Design the plate on which a stove's chimney stands; it rests on a flat deck and locks to it. 1,000 a year. x runs right, y rearward, from the middle.

- Chimney wall: 137 × 46 outside, corners cut by 13, 1.2 thick, with side flanges out to x ±76.5, together 2.4 thick.
- Hinge cheeks: 2 thick, from x ±52.5 outward. They reach down to the deck, behind the wall, from y 23 to 25.
- Deck: air slots out to x ±41, y ±20.75. M3 screw tips stand 0.4 proud at x ±50.5, y −18.5 and 12. The wick tube, 102.6 × 5.2, stands up through the middle.
- Lock bolt: at x 5, y −33.5; neck 6.2 round, with flats 4.2 apart facing front and rear. Lower flats, 5 apart, keep it from turning in the deck's 5.4 slot while it is locked. To unlock, it slides 12.5 left and stops.
- Lock nut: 11 across, with a cone below it, 8.5 wide and 0.8 deep, that must hold the bolt from sliding.

Carrying pulls up at the bolt with 38 N. The deck reaches about 110 °C.

The plate is 2 mm stainless 304, laser cut, painted black after welding. It follows the chimney wall with 2 to spare outside for the weld, and has ears 9 wide out to x ±78 under the side flanges.

The opening is 110 × 41.5. It uncovers all the air slots and clears the wick tube and the screw tips, so the plate lies flat, and it leaves a ledge of about 1 inside the front and rear walls. Two notches, 2.2 wide, let the cheeks down to the deck and place them.

A tab 25 wide reaches to y −40 for the lock. Its slot is 4.4 wide, so the bolt can't turn as it slides, and 18.7 long, so its left end stops the bolt after 12.5. At the locked end an 8.8 hole takes the nut's cone; it clears the bolt's neck all round, so there only the deck's slot keeps the bolt from turning. The lift bends the tab at the wall by 38 × 10.5 / 16.7 = 24 MPa.

CAD program (FreeCAD, mm):

```python
"""Chimney foot."""

from math import sqrt

import FreeCAD as App
import Part
from FreeCAD import Vector

PLATE = 2
TAB_PLAY = 0.2
SHELL_X = 68.5
SHELL_Y = 23
SHELL_CUT = 13
RIM, RIM_EAR_X, RIM_EAR_W = 2, 78, 9
FOOT_OPENING = (110, 41.5, 6)
LOCK_X = 5
LOCK_Y = -33.5
LOCK_TRAVEL = 12.5
TAB_X = 12.5
TAB_Y = -40
BOLT_NECK = 6.2
LOCK_SLOT = 4.4
LOCK_SEAT = 8.8
CHEEK_X = 52.5
SIDES = (-1, 1)


def corners(x, y, cut, inset=0):
    """An oblong with cut corners, anticlockwise from the rear of its left side."""
    x, y, cut = x - inset, y - inset, cut - inset * (2 - sqrt(2))
    return [(-x, y - cut), (-x, cut - y), (cut - x, -y), (x - cut, -y), (x, cut - y), (x, y - cut), (x - cut, y), (cut - x, y)]


def round_uprights(solid, r):
    return solid.makeFillet(r, [e for e in solid.Edges if e.BoundBox.ZLength > PLATE / 2])


def octagon(x, y, cut, inset=0, r=2):
    points = [Vector(px, py, 0) for px, py in corners(x, y, cut, inset)]
    face = Part.Face(Part.makePolygon(points + points[:1]))
    return round_uprights(face.extrude(Vector(0, 0, PLATE)), r)


def plate(length, width, x=0, y=0):
    """A plain plate centred on x, y."""
    return Part.makeBox(length, width, PLATE, Vector(x - length / 2, y - width / 2, 0))


def rounded_plate(length, width, r):
    return round_uprights(plate(length, width), r)


def rim():
    """The outline that deck and chimney foot share."""
    return octagon(SHELL_X, SHELL_Y, SHELL_CUT, -RIM).fuse(rounded_plate(2 * RIM_EAR_X, RIM_EAR_W, 2))


tab = rounded_plate(2 * TAB_X, -TAB_Y, 1).translated(Vector(0, TAB_Y / 2, 0))
lock_slot = plate(LOCK_TRAVEL + BOLT_NECK, LOCK_SLOT, LOCK_X - LOCK_TRAVEL / 2, LOCK_Y)
lock_seat = Part.makeCylinder(LOCK_SEAT / 2, PLATE, Vector(LOCK_X, LOCK_Y, PLATE), Vector(0, 0, -1))
notches = [  # for the cheeks' toes
    plate(PLATE + TAB_PLAY, RIM, s * (CHEEK_X + PLATE / 2), SHELL_Y + RIM / 2)
    for s in SIDES
]

foot = (
    rim()
    .fuse(tab)
    .cut(lock_slot)
    .cut(lock_seat)
    .cut(notches)
    .cut(rounded_plate(*FOOT_OPENING))
    .removeSplitter()
)

result = foot
Part.show(result)
```
